- Each machine has two of these bars, and each carries two suction cups that hold a pane of up to 420 kg; 120 a year.
- Datum: the bar's middle.
- A clamp sleeve is welded to its back there and supports it over 60 mm of length.
- Two cup holders slide along it. Their bore is 42 mm square and they are 70 mm long.
- Each holder is clamped by a knob from behind, whose 5.5 mm dog point must find a hole at 198, 240 or 280 mm from the middle.
- A holder whose knob is loose must not slide off the end.
- If half of the suction fails, one cup carries 2.06 kN, square to the bar, at any of these places.
- Handled daily, outdoors, often wet.

The worst case is one cup at the outermost hole with half the pane on it. From the sleeve's edge that is 2.06 kN x 0.25 m = 515 N m.

A 40 mm square tube runs in the holders' 42 mm bore with 1 mm of play a side. With a 3 mm wall in S355 the stress is 110 MPa, a third of yield, and the arm adds little weight at the far end of the boom.

The length follows from the outermost place. A holder at 280 mm reaches to 315. A blind rivet nut at 323 takes a screw whose head stops the holder, and 22 mm beyond it leaves room for a plug in the open end: 690 mm in all. The dog-point holes are 6 mm, in the back wall only. The tube is sawn and drilled, and zinc-plated after welding, since paint would be scraped off by the holders.

The model, in build123d:

```python
"""Cross arm."""

from build123d import *

CROSS_ARM = (40, 3, 6)
CROSS_LONG = 690
CUP_Z = 198
ARM_STATIONS = (CUP_Z, 240, 280)
STATION_D = 6
RIVET_NUT = (7, 11, 1)
STOP_INSET = 22  # a screw this far from each end keeps the cup holders on
TO_FRONT = Rot(0, 90, 0)
TO_REAR = Rot(0, -90, 0)
SIDES = (-1, 1)  # below and above the middle, along z


def box_section(wide, high, wall, radius):
    with BuildSketch() as section:
        RectangleRounded(wide, high, radius)
        RectangleRounded(wide - 2 * wall, high - 2 * wall, radius - wall, mode=Mode.SUBTRACT)
    return section.sketch


def square_section(side, wall, radius):
    return box_section(side, side, wall, radius)


with BuildPart() as arm:
    extrude(square_section(*CROSS_ARM), CROSS_LONG / 2, both=True)
    with Locations(*[Pos(-CROSS_ARM[0] / 2, 0, level * z) * TO_REAR for level in SIDES for z in ARM_STATIONS]):
        Hole(STATION_D / 2, CROSS_ARM[1])
    with Locations(*[Pos(CROSS_ARM[0] / 2, 0, level * (CROSS_LONG / 2 - STOP_INSET)) * TO_FRONT for level in SIDES]):
        Hole(RIVET_NUT[0] / 2, CROSS_ARM[1])

result = arm.part
```
